One rib is needed 340 mm outboard of the joint in each outer wing of a survey drone, so 24 a year. It spans from the main spar to the rear spar and keeps the skins in shape.

Datum: root leading edge and flat underside. The main spar's rear face is 81.6 mm aft, the rear spar's front face 202.2 mm aft. The lower skin's bonding face is 1.3 mm up. The upper one is 32 mm up at the main spar, 30.8 at 110 aft, 26.9 at 140, 22.2 at 166 and 14.6 at the rear spar.

A stringer 3 mm thick and 9 mm deep passes under the upper skin at 140 aft, square to the skin. Where it crosses the rib, its lower edge has a notch 3.2 mm wide and 4.5 mm deep. The aileron servo's lead crosses 118 aft and 14 up. The rib's share of lift at 3 g is about 20 N.

About 20 N of lift leaves the rib lightly loaded, so I cut it from 3 mm aircraft plywood, the thinnest that still gives a comfortable glue edge. The laser cuts outline and openings in one pass.

It fills the 120 mm between the spars with a thin bond gap at each end, so the spars set its position fore and aft. The stringer's notch sets it along the span.

Two rounded windows take out most of the middle. The front one, 40 mm long and about 19 mm high, also passes the servo lead. The rear one is 32 mm long and lower, because the wing thins there. Both keep at least 4.2 mm of wood towards the skins.

Between them stand 20 mm of solid wood. The rib's own notch for the stringer sits in it, about 4.6 mm deep, so rib and stringer cross as a half-lap.

The model, in CadQuery:

```python
"""Socket aft rib."""

import math
import cadquery as cq

SKIN = 1.3
BOND = 0.18  # bond line
RIB_T = 3
FRAME_T = 4
JOINT_X = 550
TIP_X = 1540
HINGE_Y, HINGE_GAP = 207, 0.8  # one straight hinge line along the underside
AFT_ROOT, AFT_TIP = 73, 42  # chord behind the hinge line
SWEEP, SWEEP_CURL = 18, 62  # the leading edge falls back by a straight share and a share that curls in at the tip
THICKNESS, NOSE_Z, WEDGE, EDGE = 0.127, 8, 12, 1.7  # section: depth, nose height, angle and thickness of the trailing edge
REAR_Y = HINGE_Y - HINGE_GAP  # where the skins end
SPAR_Y = 65
SPAR = 25
AFT_RIBS = (785, 890, 1000, 1130, 1240, 1390)
OUTER_STRINGER = 140
STRINGER_H = 9
LOOM_Y = 110  # the cable way through the ribs
SIDES = (1, -1)


def tan(degrees):
    return math.tan(math.radians(degrees))


def point(frame, y, z):
    return (frame * cq.Location((y, z, 0))).toTuple()[0][:2]


def inset(polygon, depth):
    """A control polygon moved by depth to the right of its run."""
    legs = [(cq.Vector(b) - cq.Vector(a)).normalized() for a, b in zip(polygon, polygon[1:])]
    normals = [cq.Vector(leg.y, -leg.x) for leg in (legs[0], *legs, legs[-1])]
    return [
        (cq.Vector(p) + (m + n) * (depth / (1 + m.dot(n)))).toTuple()[:2]
        for p, m, n in zip(polygon, normals, normals[1:])
    ]


def wing_aft(x):
    return AFT_ROOT + (AFT_TIP - AFT_ROOT) * max(x - JOINT_X, 0) / (TIP_X - JOINT_X)


def wing_curves(x, depth=0):
    """Upper and lower side at x, depth under the surface, from the nose to the rear: Bezier polygons and lines in (y, z)."""
    out = max(x - JOINT_X, 0) / (TIP_X - JOINT_X)
    nose = SWEEP * out + SWEEP_CURL * out ** 4
    front, edge = HINGE_Y - nose, HINGE_Y + wing_aft(x)
    crest, straight = THICKNESS * (edge - nose), HINGE_Y - 20

    def wedge(y):
        return y, EDGE + (edge - y) * tan(WEDGE)

    rise = inset([(nose, NOSE_Z + BOND / 2), (nose, 0.55 * NOSE_Z + 0.45 * crest), (nose + 0.16 * front, crest), (nose + 0.4 * front, crest)], depth)
    fall = inset([(nose + 0.4 * front, crest), (nose + 0.55 * front, crest), wedge(straight - 0.16 * front), wedge(straight)], depth)
    chin = inset([(nose, NOSE_Z - BOND / 2), (nose, 1), (nose + 0.05 * front, 0), (nose + 0.2 * front, 0)], -depth)
    return [rise, fall, [fall[-1], (REAR_Y, wedge(REAR_Y)[1] - depth / math.cos(math.radians(WEDGE)))]], [chin, [chin[-1], (REAR_Y, depth)]]


def height(side, y):
    """How high that side of a section lies at y."""
    run = next(run for run in side if run[-1][0] >= y)
    low, high, n = 0, 1, len(run) - 1
    for _ in range(30):
        t = (low + high) / 2
        at, z = (sum(math.comb(n, k) * t ** k * (1 - t) ** (n - k) * p[i] for k, p in enumerate(run)) for i in (0, 1))
        low, high = (t, high) if at < y else (low, t)
    return z


def under_skin(x, y):
    """Height of the bond line under the upper skin."""
    return height(wing_curves(x, SKIN + BOND)[0], y)


def stringer_place(y, x=0):
    """Where a stringer's upper edge lies at x, in (y, z), square to the skin."""
    slope = math.degrees(math.atan(under_skin(x, y + 0.5) - under_skin(x, y - 0.5)))
    return cq.Location((y, under_skin(x, y), 0), (0, 0, 1), slope)


OUTER_STRINGER_PLACE = stringer_place(OUTER_STRINGER, AFT_RIBS[2])


def stringer_top(x):
    """How high the outer stringer's edge stands at x, in its own plane."""
    top = 0
    for _ in range(4):
        corners = [point(OUTER_STRINGER_PLACE, s * RIB_T / 2, top) for s in SIDES]
        top += min(under_skin(x, y) - z for y, z in corners)
    return top


def between_skins(x, eased):
    """The room for a rib at x. The bond line is doubled at so many of the upper curve's first corners, where the skin's inside is rough."""
    (rise, fall, straight), (chin, bottom) = wing_curves(x, SKIN + BOND)
    loose = wing_curves(x, SKIN + 2 * BOND)[0]
    corners = (loose[0] + loose[1])[:eased] + (rise + fall)[eased:]
    outline = (
        cq.Workplane()
        .bezier(chin)
        .lineTo(*bottom[-1])
        .lineTo(*straight[-1])
        .lineTo(*straight[0])
        .bezier(corners[:3:-1])
        .bezier(corners[3::-1])
        .close()
    )
    return cq.Sketch().face(outline.val())


MAIN_SPAR_Y = SPAR_Y + (SPAR + FRAME_T + BOND) / 2
REAR_SPAR_Y = REAR_Y - FRAME_T / 2

x = AFT_RIBS[1]
front = MAIN_SPAR_Y + (FRAME_T + BOND) / 2
rear = REAR_SPAR_Y - (FRAME_T + BOND) / 2

profile = (
    between_skins(x, 6)
    .push([((front + rear) / 2, 0)])
    .rect(rear - front, 100, mode="i")
    .reset()
    .clean()
)

# windows
for y, length in ((LOOM_Y, 40), (166, 32)):
    top = min(under_skin(x, y + s * length / 3) for s in SIDES)
    width = top - 10.5
    profile = (
        profile.push([(y, (top + SKIN + BOND) / 2)])
        .slot(length - width, width, mode="s")
        .reset()
    )

# the rib's half of the lap with the outer stringer
profile = (
    profile.push([OUTER_STRINGER_PLACE * cq.Location((0, stringer_top(x), 0))])
    .rect(RIB_T + BOND, STRINGER_H + BOND, mode="s")
    .reset()
)

result = (
    cq.Workplane("YZ")
    .placeSketch(profile)
    .extrude(RIB_T / 2)
    .mirror("YZ", union=True)
)
```
